Outer half of the right foot's shell. Positions are (behind the ankle axis, above the floor); depths run outward from the seam.

- Inner half: two 2 x 8 mm tapping screws from its side, at (20.5, 23) and (-38, 15.5).
- Shin: a tongue to depth 13, with a 7.2 mm hole at (0, 29) and an 8 mm neck, turns ±10°. A child's 20 N at the toe puts 1 N m on the stops.
- Wheel: 20 mm tyre at (14, 10), out to 17.5.
- Toe roller: 10 x 10 mm at (-39, 5), on a 2 x 20 pin.
- Motor: a 6.1 mm tail boss at (-20.6, 12.6), shoulder at depth 16.1.
- Gearbox: face 3.5 mm beyond the seam, with a 4.4 mm boss at (-3.5, 12.6) to be held.
- Levelling plunger: 3.4 high, 5 wide, ahead of the ankle; guide it from 9.5 to 11, and seat its 5 mm spring at 18.1, with a way through the seat for its 2.4 mm square tail.

A robot knocked backward must not tip over its wheels. 60,000 a year.

Most of this shell's inside is seats, which is why it is moulded: ABS, with walls of 1.3 mm at the top, 1.9 mm in the middle tier and 2.5 mm in the band round the sole, drawn outward from the seam.

A cored 7 mm trunnion carries the shin. Round it a barrel, 23 mm across, has a throat whose sides stop the shin's neck at ±10°. The throat's mouth is chamfered, which leaves the stop faces about 10 mm from the axis; there 1 N m is 100 N, shared with the inner half.

The motor's tail sits in a 6.2 mm socket. A hollow post reaches 3.45 mm across the seam to the gearbox and takes its boss, so the drive is held from both sides once the foot is closed. Ribs ahead of the ankle guide the plunger and back its spring, and a further rib braces the spring's seat.

Windows in the sole pass tyre and roller, and flare by 4° so that the mould shuts cleanly. Behind the wheel a skid hangs 0.8 mm above the floor and catches a backward tip. Two posts with spigots take the screws.

The part in build123d (millimetres):

```python
"""Right foot outer. X runs back from the ankle's axis and Y up from the floor. The half is built with its depth along +Z and mirrored at the end, so outward is -Z in the result."""

import math
from functools import cache
from build123d import *

WALL = 1.5
DRAFT = 1.0
BOSS_DRAFT = 0.6
SHUT_OFF = 4  # lean of a deep notch's sides, along which the halves of the mould shut on each other
PLAY = 0.3  # beside moving parts, at the end of the roller's pin, and all round the spring
LEAD_IN = 0.4  # chamfer at the mouth of a seat
ANKLE = (0, 29)
ANKLE_SWING = 10
FACETED = (0.2, 0.74, 0.1, 0.18, 0.06)
TAB = (0.04, 0.62, 0.1, 0.1, 0.05)
SEAM = 0.7
FOOT_ROWS = [(-49.3, 2.2, -38, 4, 1), (29.8, 2.2, 20.5, 4, 1), (30.2, 11, 20.5, 11, 4), (28.5, 21, 19, 19, 4), (24, 29.2, 15.5, 24.5, 1.5),
             (-21, 28.8, -16, 22.5, 5), (-41.5, 23, -33, 18.5, 3), (-47.8, 15, -37, 12, 4)]
FOOT_DEPTH = ((3, 23.2), (27, 19.2))
FOOT_STYLE = (0.16, 0.76, 0.55, 0.5, 0.1)
FOOT_WALL, FOOT_LEDGE = 1.3, 0.6
FOOT_TIER_LINE = [(36, 22.5), (25, 22), (17, 13.5), (-18, 12.5), (-24, 17), (-56, 15.5)]
FOOT_BAND_LINE = [(36, 8.5), (21, 8.5), (18, 6.8), (-23, 6.8), (-29, 9.5), (-56, 8.5)]
HEEL_TAB_ROWS = [(23, 4, 23.5, 4.5, 0.5), (36, 4, 35.5, 4.5, 0.5), (36, 11.7, 35.5, 8, 0.5), (23, 11.7, 23.5, 8, 0.5)]
HEEL_TAB_DEPTH = 10.5
FOOT_SLOT = ((3, 9.5), (13, 9.5))
TOE_CAP_OUTLINE = [(-44, 18.5), (-29, 18.5), (-27, 32), (-44, 32)]
TOE_CAP_DEPTH = 15
INSTEP_ROWS = [(-22.5, 23, -21, 24, 1), (-7, 23, -8, 24, 1), (-7, 34.2, -8, 33.3, 1), (-21.5, 34.8, -20, 33.6, 6)]
INSTEP_DEPTH = 8.5
SKID_ROWS = [(24.4, 0.8, 25, 1.6, 0.6), (28, 0.8, 27.4, 1.6, 0.6), (29.2, 3.2, 28.2, 2.8, 0.3), (24, 3.2, 24.8, 2.8, 0.3)]
SKID_DEPTH = 8
FOOT_SCREWS = [(20.5, 23), (-38, 15.5)]
DETENT_SIZE = (3.4, 5)
DETENT_TAIL = 2.4
DETENT_GUIDE = (9.5, 11)
DETENT_SEAT = (18.1, 19.2)
ANKLE_SPRING = (5, 0.6, 3.5, 8.7)  # outside, wire, coils, free length: 10 N, and 60 mN m toward level
HINGES = {"ankle": (23, 24, 12.8, 13, 8, 7), "knee": (17, 17.3, 12.8, 7, 8, 7), "elbow": (15, 11.8, 11.2, 6.4, 6.8, 6)}
THROAT_MOUTH = 2.4  # how far inside a barrel the chamfers of its throat begin
RING_SQUEEZED = 1.2
PILOT = 1.6
SCREW_HOLE = 2.3
POST = 4.4
SPIGOT = 3.4
WELL = 6.7
WELL_BORE = 4.3
WELL_FLOOR = 2.6
MODULE = 0.5
CENTRE_PLAY = 0.05
STAGES = [(10, 25), (10, 26), (10, 26), (8, 24)]  # from the wheels back to the motor
STAGE_ANGLES = [163, 180, 180, 180]
AXLE_AT = (14, 10)
AXLE = 2
WHEEL_X = 12.7
WHEEL_WIDTH = 4.8
CASE_H = (3.5, 10.1)
CASE_WALL = 1.2
LID_TOP = 15.9
MOTOR_FACE = 8.9
ROLLER_AT = (-39, 5)
ROLLER_WIDTH = 10
ROLLER_PIN_LENGTH = 20
MOTOR_BODY = 25
MOTOR_BOSS = 6.1


def turn(point, angle, about=(0, 0)):
    c, s = math.cos(math.radians(angle)), math.sin(math.radians(angle))
    return about[0] + point[0] * c - point[1] * s, about[1] + point[0] * s + point[1] * c


def shifted(point, by):
    return point[0] + by[0], point[1] + by[1]


def depth_at(depth, v):
    if not isinstance(depth, tuple):
        return depth
    (v0, h0), (v1, h1) = depth
    return h0 + (h1 - h0) * (v - v0) / (v1 - v0)


def inward(points):
    """At each corner of an outline, the move that takes both of its edges inward by 1."""
    way = math.copysign(1, sum(a[0] * b[1] - a[1] * b[0] for a, b in zip(points, points[1:] + points[:1])))
    normals = [Vector(a[1] - b[1], b[0] - a[0]).normalized() * way for a, b in zip(points, points[1:] + points[:1])]
    return [(m + n) / (1 + m.dot(n)) for m, n in zip(normals[-1:] + normals, normals)]


def spans(shares, count):
    """Straight runs and blends along a chain of corners, each as its control points (corner, share of the way to the next)."""
    runs = []
    for k, (start, end) in enumerate(shares):
        if start + end < 0.999:
            runs.append([(k, start), (k, 1 - end)])
        if k + 1 < count or len(shares) == count:
            runs.append([(k, 1 - end), (k, 1), ((k + 1) % count, shares[(k + 1) % len(shares)][0])])
    return runs


def skin(rows, depth, style=FACETED, wall=0.0, base=0.0):
    """A half body lofted from its seam to its side face, with every edge blended. With wall: the room inside it."""
    lean, knee, below, above, crown = style
    rim, face = [r[:2] for r in rows], [r[2:4] for r in rows]
    belt = [(a[0] + lean * (b[0] - a[0]), a[1] + lean * (b[1] - a[1])) for a, b in zip(rim, face)]
    rings = [[], [], []]
    for a, b, c, ma, mb, mc in zip(rim, belt, face, inward(rim), inward(belt), inward(face)):
        low, top = depth_at(base, a[1]), depth_at(depth, c[1])
        run = (Vector(c) - Vector(a)).dot(ma.normalized()) / ma.length
        first, second = math.atan2(run * lean, knee * (top - low)), math.atan2(run * (1 - lean), (1 - knee) * (top - low))
        mitre = wall / math.cos((second - first) / 2)
        a = Vector(a) + ma * (wall / math.cos(first))
        b = Vector(b) + mb * (mitre * math.cos((first + second) / 2))
        c = Vector(c) + mc * (wall * math.tan(math.pi / 4 - second / 2))
        rings[0].append(a + Vector(0, 0, depth_at(base, a.Y)))
        rings[1].append(b + Vector(0, 0, low + knee * (top - low) - mitre * math.sin((first + second) / 2)))
        rings[2].append(c + Vector(0, 0, depth_at(depth, c.Y) - wall))
    middle = sum(rings[2], Vector()) / len(rows)
    rings.append([p + (middle - p) * crown for p in rings[2]])
    shares = []
    for a, b in zip(rows, rows[1:] + rows[:1]):
        length = max(math.dist(a[:2], b[:2]), a[4] + b[4])
        length = a[4] + b[4] if a[4] + b[4] > 0.85 * length else length
        shares.append((a[4] / length, b[4] / length))

    def point(ring, corner):
        (i, s), (k, t) = ring, corner
        a, b = (r[k] + (r[(k + 1) % len(r)] - r[k]) * t for r in rings[i:i + 2])
        return a + (b - a) * s

    around, upward = spans(shares, len(rows)), spans([(0, below), (above, above), (1, 0)], 3)[:-1]
    faces = [Face.make_bezier_surface([[point(r, c) for c in run] for r in rise]) for run in around for rise in upward]
    for ring in ((0, 0), (2, 1)):
        faces.append(Face(Wire([Edge.make_bezier(*(point(ring, c) for c in run)) for run in around])))
    return Solid(Shell(faces)).fix()


def peg(at, d, h0, h1, draft=DRAFT):
    """A round form, d across at h0, that narrows toward h1 by its draft (or widens, if that is negative)."""
    plane, length = Plane((*at, h0), x_dir=(0.6, 0.8, 0), z_dir=(0, 0, math.copysign(1, h1 - h0))), abs(h1 - h0)
    return Solid.make_cone(d / 2, d / 2 - length * math.tan(math.radians(draft)), length, plane) if draft else Solid.make_cylinder(d / 2, length, plane)


def inset(points, by):
    return [(p[0] + m.X * by, p[1] + m.Y * by) for p, m in zip(points, inward(points))]


def prism(points, h0, h1, draft=DRAFT, radius=0.0):
    """An outline at h0 with rounded corners, drawn to h1 with its draft."""
    wires = []
    for h, by in ((h0, 0), (h1, abs(h1 - h0) * math.tan(math.radians(draft)))):
        wire = Wire.make_polygon([(*p, h) for p in inset(points, by)])
        wires.append(wire.fillet_2d(radius - by, wire.vertices()) if radius else wire)
    return Solid.make_loft(wires, ruled=True)


def notch(points, deep):
    """A window that is open to the seam and flares toward it, from its outline at the deep end."""
    return prism(points, deep, 0, -SHUT_OFF)


def box(u0, u1, v0, v1):
    return [(u0, v0), (u1, v0), (u1, v1), (u0, v1)]


def strip(a, b, width):
    angle = math.degrees(math.atan2(b[1] - a[1], b[0] - a[0]))
    return [turn(p, angle, a) for p in box(0, math.dist(a, b), -width / 2, width / 2)]


def turned(profile, at=(0, 0)):
    """A profile (radius, h) revolved about the pull."""
    outline = Face(Wire.make_polygon([(at[0] + 0.6 * r, at[1] + 0.8 * r, h) for r, h in profile]))
    return Solid.revolve(outline, 360, Axis((*at, 0), (0, 0, 1)))


def socket_hole(at, d, mouth, end, draft=BOSS_DRAFT):
    """A hole for a pin or peg: d across behind the lead-in at its mouth, and narrower by its draft toward its end."""
    way, r = math.copysign(1, end - mouth), d / 2
    return turned([(0, mouth - 0.05 * way), (r + LEAD_IN + 0.05, mouth - 0.05 * way), (r, mouth + LEAD_IN * way),
                   (r - (abs(end - mouth) - LEAD_IN) * math.tan(math.radians(draft)), end), (0, end)], at)


def bosses(places, screwed, start=0.0):
    return [peg(at, WELL if screwed else POST, start, 30, -BOSS_DRAFT) for at in places]


def spigots(places, d=SPIGOT, root=0.0, long=0.8):
    return [turned([(0, root + 0.5), (d / 2, root + 0.5), (d / 2 - 0.02, root - long + 0.3), (d / 2 - 0.2, root - long), (0, root - long)], at) for at in places]


def pilot(at, mouth, end, d=PILOT):
    """A cored hole for a screw that cuts its own thread."""
    way = math.copysign(1, end - mouth)
    return peg(at, d + 0.06, mouth - 0.2 * way, end, BOSS_DRAFT)


def screw_ways(places, screwed, deep=6.0, d=PILOT):
    if screwed:
        seat, hole, head = SPIGOT / 2 + 0.03, SCREW_HOLE / 2, WELL_BORE / 2
        return [turned([(0, -0.05), (seat + 0.35, -0.05), (seat, 0.3), (seat, 0.9), (hole, 0.9), (hole + 0.02, WELL_FLOOR), (head, WELL_FLOOR), (head + 0.3, 30), (0, 30)], at) for at in places]
    return [pilot(at, -1.2, deep, d) for at in places]


def barrel(name, at):
    """Outside and room of the barrel, with the ring that is sunk into its cap."""
    r, h = HINGES[name][0] / 2, HINGES[name][1]
    outside = [(0, 0), (r + h * 0.016, 0), (r, h - 0.2 * r), (0.84 * r, h), (0.64 * r, h), (0.58 * r, h - 1.3), (0.44 * r, h - 1.3), (0.38 * r, h - 0.5), (0, h - 0.3)]
    return turned(outside, at), peg(at, 2 * (r - WALL + h * 0.016), 0, h - 2.8, 0.9)


def trunnion(name, at, friction):
    """The trunnion, with a shoulder or a seat for a friction ring, and the hole that cores it."""
    _, h, _, half, _, d = HINGES[name]
    tip, seat = half - 2.8, half + RING_SQUEEZED
    step = [(d / 2, seat), (d / 2 + 1.6, seat), (d / 2 + 1.7, h - 2.3)] if friction else [(d / 2, half + PLAY), (d / 2 + 0.7, half + PLAY), (d / 2 + 0.8, h - 2.3)]
    return turned([(0, tip), (d / 2 - 0.4, tip), (d / 2 - 0.06, tip + 0.5), *step, (0, h - 2.3)], at), peg(at, d - 2.6, tip - 1, h - 2, BOSS_DRAFT)


def throat(name, at, low, high):
    """The notch in the barrel, whose sides stop the tongue's neck at both angles."""
    cap, _, _, half, neck, _ = HINGES[name]
    side, reach = neck / 2 + 0.05, cap / 2 + 2
    corners = [((side, 0), low), ((side, reach), low), ((0, reach + 3), (low + high) / 2), ((-side, reach), high), ((-side, 0), high)]
    return prism([turn(p, angle, at) for p, angle in corners], 0, half + PLAY)


def throat_mouth(name, at, low, high):
    """Tapered chamfers on the outer edges of a deep throat, so that these lean as a notch's sides do and the stop faces stay."""
    cap, _, _, half, neck, _ = HINGES[name]
    side, root = neck / 2 - 1, cap / 2 - THROAT_MOUTH
    corners = [((side, root), low), ((side + 4, root + 4), low), ((0, cap), (low + high) / 2), ((-side - 4, root + 4), high), ((-side, root), high)]
    return prism([turn(p, angle, at) for p, angle in corners], 0, half + PLAY, SHUT_OFF - DRAFT)


def gear_centres():
    """The axle, the three compound gears and the motor."""
    centres = [AXLE_AT]
    for teeth, angle in zip(STAGES, STAGE_ANGLES):
        centres.append(turn((MODULE * sum(teeth) / 2 + CENTRE_PLAY, 0), angle, centres[-1]))
    return centres


GEARS = gear_centres()
PIN_BOSS = AXLE + 2 * CASE_WALL


@cache
def foot_body():
    """The foot in its three tiers, with heel tab, toe cap, instep and ankle barrel. The barrel's wall runs on through the instep and braces the stop."""
    def below(line):
        return prism(line + [(-56, -3), (36, -3)], 0, 27)

    def tier(region, step):
        return skin(FOOT_ROWS, FOOT_DEPTH, FOOT_STYLE, -step * FOOT_LEDGE) & region

    shell, room = barrel("ankle", ANKLE)
    with BuildPart() as foot:
        add(skin(FOOT_ROWS, FOOT_DEPTH, FOOT_STYLE))
        add(tier(prism(TOE_CAP_OUTLINE, 0, TOE_CAP_DEPTH), 0.5))
        add(tier(below(FOOT_TIER_LINE) - prism(strip(*FOOT_SLOT, SEAM), 15, 28, -DRAFT), 1))
        add(tier(below(FOOT_BAND_LINE) + skin(HEEL_TAB_ROWS, HEEL_TAB_DEPTH, TAB), 2))
        add([shell, skin(INSTEP_ROWS, INSTEP_DEPTH)])
        add(skin(SKID_ROWS, SKID_DEPTH))  # catches the robot when it rocks back over its wheels
        add([way("ankle", ANKLE, -ANKLE_SWING, ANKLE_SWING) for way in (throat, throat_mouth)], mode=Mode.SUBTRACT)
        # windows in the sole for the wheels and the roller
        add(notch(box(AXLE_AT[0] - 8.8, AXLE_AT[0] + 8.8, -2, 5.2), WHEEL_X + WHEEL_WIDTH + 0.6), mode=Mode.SUBTRACT)
        add(notch(box(ROLLER_AT[0] - 5.5, ROLLER_AT[0] + 5.5, -2, 4.9), ROLLER_WIDTH / 2 + 0.6), mode=Mode.SUBTRACT)
    return foot.part, skin(FOOT_ROWS, FOOT_DEPTH, FOOT_STYLE, FOOT_WALL) + [room, skin(INSTEP_ROWS, INSTEP_DEPTH, wall=FOOT_WALL) - peg(ANKLE, HINGES["ankle"][0] + 1, 0, 20, -BOSS_DRAFT)]


def ahead(near, far, half):
    """A box in front of the ankle's axis, as high above it as below."""
    return [shifted(p, ANKLE) for p in box(-far, -near, -half, half)]


def foot_half(geared, screwed):
    """geared: the half on the gear lid's side, which takes the lid's two pin bosses; the other holds the motor's tail and the case."""
    outside, room = foot_body()
    seats = [(GEARS[2], LID_TOP, PIN_BOSS, 18.1), (GEARS[3], LID_TOP, PIN_BOSS, 18.1)] if geared else [
        (GEARS[2], -CASE_H[0], PIN_BOSS, 17), (GEARS[4], MOTOR_BODY - MOTOR_FACE, MOTOR_BOSS, 19)]
    pin, core = trunnion("ankle", ANKLE, friction=False)
    (high, wide), coil = DETENT_SIZE, ANKLE_SPRING[0] / 2 + PLAY
    ribs = [prism([shifted(p, (0, 0.6)) for p in ahead(*span, 3.5)], 0, 30, -BOSS_DRAFT) for span in (DETENT_GUIDE, DETENT_SEAT)]  # guide the plunger
    ribs.append(prism([shifted(p, (0, -2.3)) for p in ahead(DETENT_SEAT[0] + 0.5, DETENT_SEAT[1] + 7, 0.6)], 0, 30, -BOSS_DRAFT))  # braces the spring's seat
    ways = [prism(ahead(DETENT_GUIDE[0] - 1, DETENT_GUIDE[1] + 1, high / 2 + 0.08), 0, wide / 2 + 0.15, BOSS_DRAFT), prism(ahead(DETENT_GUIDE[1] - 0.04, DETENT_SEAT[0] - 1, coil), 0, coil),
            prism(ahead(DETENT_SEAT[0] - 0.5, DETENT_SEAT[1] + 0.5, DETENT_TAIL / 2 + 0.08), 0, DETENT_TAIL / 2 + 0.2, BOSS_DRAFT)]
    with BuildPart() as half:
        add(outside)
        add(room - [*bosses(FOOT_SCREWS, screwed), *ribs, peg(ROLLER_AT, POST + 0.4, ROLLER_WIDTH / 2 + PLAY, 30, -BOSS_DRAFT),
                    *(peg(at, d + 2.7, max(h + 0.05, 0), 30, -BOSS_DRAFT) for at, h, d, _ in seats)], mode=Mode.SUBTRACT)
        add([pin, *spigots(FOOT_SCREWS * (not screwed)), *(peg(at, d + 2.6, 0.5, h + 0.05, BOSS_DRAFT) for at, h, d, _ in seats if h < 0)])
        add([core, *ways, *screw_ways(FOOT_SCREWS, screwed, 12), socket_hole(ROLLER_AT, AXLE + 0.15, ROLLER_WIDTH / 2 + PLAY, ROLLER_PIN_LENGTH / 2 + PLAY),
             peg(ROLLER_AT, 1.4, ROLLER_PIN_LENGTH / 2, 16, BOSS_DRAFT), *(socket_hole(at, d + 0.1, h + 0.05, end) for at, h, d, end in seats)], mode=Mode.SUBTRACT)
    return half.part


part = foot_half(geared=False, screwed=False)

result = mirror(part, Plane.XY)
```
